When a mower drives into its dock, two sprung pins touch two metal contacts in its nose. This part carries the contacts and closes the chassis behind them. Datum: the chassis's front face, at the middle of its round opening; forward positive.

- Opening: 28.2 mm, with a seat 31.2 mm across at its mouth for a 2 mm O-ring; pilot holes 22 mm to either side, 13 mm down.
- Front face: a ring 36 mm across round the opening, and a boss 6.5 mm across round each pilot hole. The chassis's wall lies 10 mm further back.
- Contacts: 12 mm high and 1.2 mm thick, from 13 to 31 mm either side of the middle, front faces at 4.2 mm. Each has a tab, 6.3 x 1.2 mm, that bends back 10 mm from the middle and ends at −19 mm.
- Pins: 22 mm either side of the middle.
- Room: 38 mm forward, 45 mm to either side.
- Supply: 21 V, 1.1 A. Wet leaves must not bridge the contacts.
- The mower may push with 86 N.
- Rain. 30,000 a year.

Live contacts in wet surroundings ask for an insulating, flame-retardant plastic, so it is PC-ABS V0, injection moulded and drawn forward without slides.

The front is an open tray 26 mm deep with walls about 2.4 mm thick. It is 81 mm wide inside at its widest and narrows downward. The floor is 3 mm thick, which puts the contacts' faces at 4.2 mm. A wall 10 mm high runs across the floor from top to bottom between the contacts, so a wet leaf cannot lie flat over both.

Behind the floor a 28 mm spigot, 9 mm long, enters the chassis and carries the O-ring. It is a hollow cup: the tabs pass through slots in the floor into it, and it is then filled with potting, which seals both slots at once. The tabs stand out 10 mm behind it, and the leads are soldered to them there, inside the closed chassis. Small recesses make room for the contacts' bends.

Two screws through the floor hold it. The dock's push goes through the floor into the chassis's ring and bosses and hardly loads them: the pins press only 4 mm outside the ring, and even 86 N on the tray's side edge, 25 mm outside it, pulls the far screw, 40 mm from the ring's near edge, with 86 x 25 / 40 = 54 N.

CAD program (CadQuery, mm):

```python
"""Charging socket. Built along z, which points out of the nose; its back lies on z = 0. The cup behind it is potted round the contacts' tabs."""

from math import atan2, cos, radians, tan
import cadquery as cq

WALL = 3
CORNER_R = 1.5
ROOT_R = 0.8
SMALL_CLEAR = 3.2


def outline(corners, grow=0.0, z=0.0):
    """A closed outline through corners (x, y, radius) that run anticlockwise, grown outward by grow."""
    points, arcs = [cq.Vector(x, y, z) for x, y, _ in corners], []
    for i, (point, (_, _, radius)) in enumerate(zip(points, corners)):
        a = (point - points[i - 1]).normalized()
        b = (points[(i + 1) % len(points)] - point).normalized()
        turn = atan2(a.cross(b).z, a.dot(b))
        corner = point + cq.Vector(a.y + b.y, -a.x - b.x, 0) * (grow / (1 + a.dot(b)))
        r = radius + grow
        leg = r * tan(turn / 2)
        arcs.append((corner - a * leg, corner + (b - a).normalized() * (r / cos(turn / 2) - r), corner + b * leg))
    edges = []
    for before, arc in zip(arcs[-1:] + arcs, arcs):
        edges += [cq.Edge.makeLine(before[2], arc[0]), cq.Edge.makeThreePointArc(*arc)]
    return cq.Wire.assembleEdges(edges)


def tapered(corners, *levels):
    """A drafted block: the outline at each level (z, grow)."""
    return cq.Workplane(obj=cq.Solid.makeLoft([outline(corners, grow, z) for z, grow in levels], True))


SOCKET_SPIGOT = 28
SOCKET_SCREWS = [(-22, -13), (22, -13)]
SOCKET = [(-29, -20, 4), (29, -20, 4), (41, 8, 5), (34, 19, 4), (-34, 19, 4), (-41, 8, 5)]  # x (across), y (up) and corner radius of its inside
SOCKET_DEPTH, SOCKET_WALL = 26, 2.4
CONTACT, CONTACT_TAB, CONTACT_Y, CONTACT_BEND = (12, 22, 1.2), (6.3, 22), 10, 1.2  # the lead is soldered to the tab
CONTACT_BARRIER = 10  # the height of the wall between the two

# the cup, rounded along the edge of its floor
socket = (
    tapered(SOCKET, (0, SOCKET_WALL - 0.6), (SOCKET_DEPTH, SOCKET_WALL))
    .cut(tapered(SOCKET, (WALL, -0.55), (SOCKET_DEPTH + 1, 0.05)))
    .edges(cq.selectors.BoxSelector((-50, -50, WALL - 0.1), (50, 50, WALL + 0.1)))
    .fillet(CORNER_R)
)

r = SOCKET_SPIGOT / 2
spigot = (
    cq.Workplane("XZ")
    .polyline([(r - 2.3, 1), (r, 1), (r - 0.1, -8.4), (r - 0.7, -9), (r - 2.1, -9)])
    .close()
    .revolve(360, (0, 0, 0), (0, 1, 0))
)

# the drafted wall between the contacts
half, y0, y1 = 1.8 / 2, SOCKET[0][1] - 0.5, SOCKET[3][1] + 0.5
root, tip = WALL - 1, WALL + CONTACT_BARRIER
barrier = tapered(
    [(-half, y0, 0.5), (half, y0, 0.5), (half, y1, 0.5), (-half, y1, 0.5)],
    (root, (tip - root) * tan(radians(0.6))),
    (tip, 0),
)

# the roots of the spigot and of the barrier, without the barrier's long top edges
spigot_roots = cq.selectors.BoxSelector((-1, -1, -0.1), (1, 1, 0.1))
barrier_edges = cq.selectors.BoxSelector((-1.1, y0, root), (1.1, y1, tip + 0.1))
barrier_top = cq.selectors.BoxSelector((-1.1, -5, tip - 0.1), (1.1, 5, tip + 0.1))
socket = (
    socket.union(spigot)
    .union(barrier)
    .edges(spigot_roots + (barrier_edges - barrier_top))
    .fillet(ROOT_R)
)

screw_holes = (
    cq.Workplane("XY", origin=(0, 0, -1))
    .pushPoints(SOCKET_SCREWS)
    .circle(SMALL_CLEAR / 2)
    .extrude(WALL + 2)
)
slot_x = CONTACT_Y - CONTACT[2] / 2
contact_slots = (
    cq.Workplane("XY", origin=(0, 0, -1))
    .pushPoints([(slot_x, 0), (-slot_x, 0)])
    .rect(CONTACT[2] + 0.2, CONTACT_TAB[0] + 0.2)
    .extrude(WALL + 2)
)
bends = (  # room for the contacts' bends
    cq.Workplane("XY", origin=(0, 0, WALL))
    .pushPoints([(CONTACT_Y + 0.4, 0), (-CONTACT_Y - 0.4, 0)])
    .box(2, CONTACT_TAB[0] + 0.2, 2 * CONTACT_BEND)
)

result = socket.cut(screw_holes).cut(contact_slots).cut(bends)
```
